Please design the sliding stem that carries a suction cup on a robot's plate gripper and brings it its vacuum. We need 3,000 a year.

It slides in a fixed brass tube, whose ends are 124 mm apart. The tube's bore is 9.00 mm over the lower 74 mm and 9.5 mm over the upper 50 mm. A cup screws into the stem's lower end and a hose fitting into its upper end. Both have M6 threads 6 mm long, 3 mm air bores, and shoulders wider than the brass tube's bore, so they act as end stops. The travel between the stops is 28 mm.

The stem hangs up to 20 N, moves at every pick, and gets no oil. Wet grinding dust settles on it. Vacuum is 0.8 bar, and the air must not be throttled more than the fittings do.

Length is tube plus travel: 124 + 28 = 152 mm between the two shoulders. No collar or pin is needed, because the fittings themselves are the stops.

The outside is ground to 8.94 mm, which leaves 0.06 in the 9.00 mm bore: free to slide, too close for coarse grit. The tube's wider upper end leaves 0.56, a gap of 0.28 all round, so coarse grit up to that size can drop in there while the stem is up, and lie on the step above the close bore. Whenever a cup is changed, unscrew the hose fitting too, draw the stem out downward and wipe the tube through. Both ends have a 0.4 mm chamfer, so the stem enters without scraping the brass.

One 5 mm bore runs right through. That is also the tapping drill for M6, so the threads, 8 mm deep at each end, need no second drill. It passes nearly three times the area of the fittings' 3 mm bores. Under the threads about 1.5 mm of wall remains, ample for 20 N.

Stainless 303 stands the wet dust without a plating that would wear off, and turns well in this number. It is passivated after grinding.

The part in CadQuery (millimetres):

```python
"""Cup stem."""

import cadquery as cq

STEM_D = 9
STEM_BELOW = 64
STEM_ABOVE = 88
PORT_D = 6
PORT_DEPTH = 8
BORE_D = 5

result = (
    cq.Workplane("XY", origin=(0, 0, -STEM_BELOW))
    .circle((STEM_D - 0.06) / 2)
    .extrude(STEM_BELOW + STEM_ABOVE)
    .edges("%CIRCLE")
    .chamfer(0.4)
    # hose port and bore
    .faces(">Z")
    .workplane()
    .cboreHole(BORE_D, PORT_D, PORT_DEPTH)
    # cup port
    .faces("<Z")
    .workplane()
    .hole(PORT_D, PORT_DEPTH)
)
```
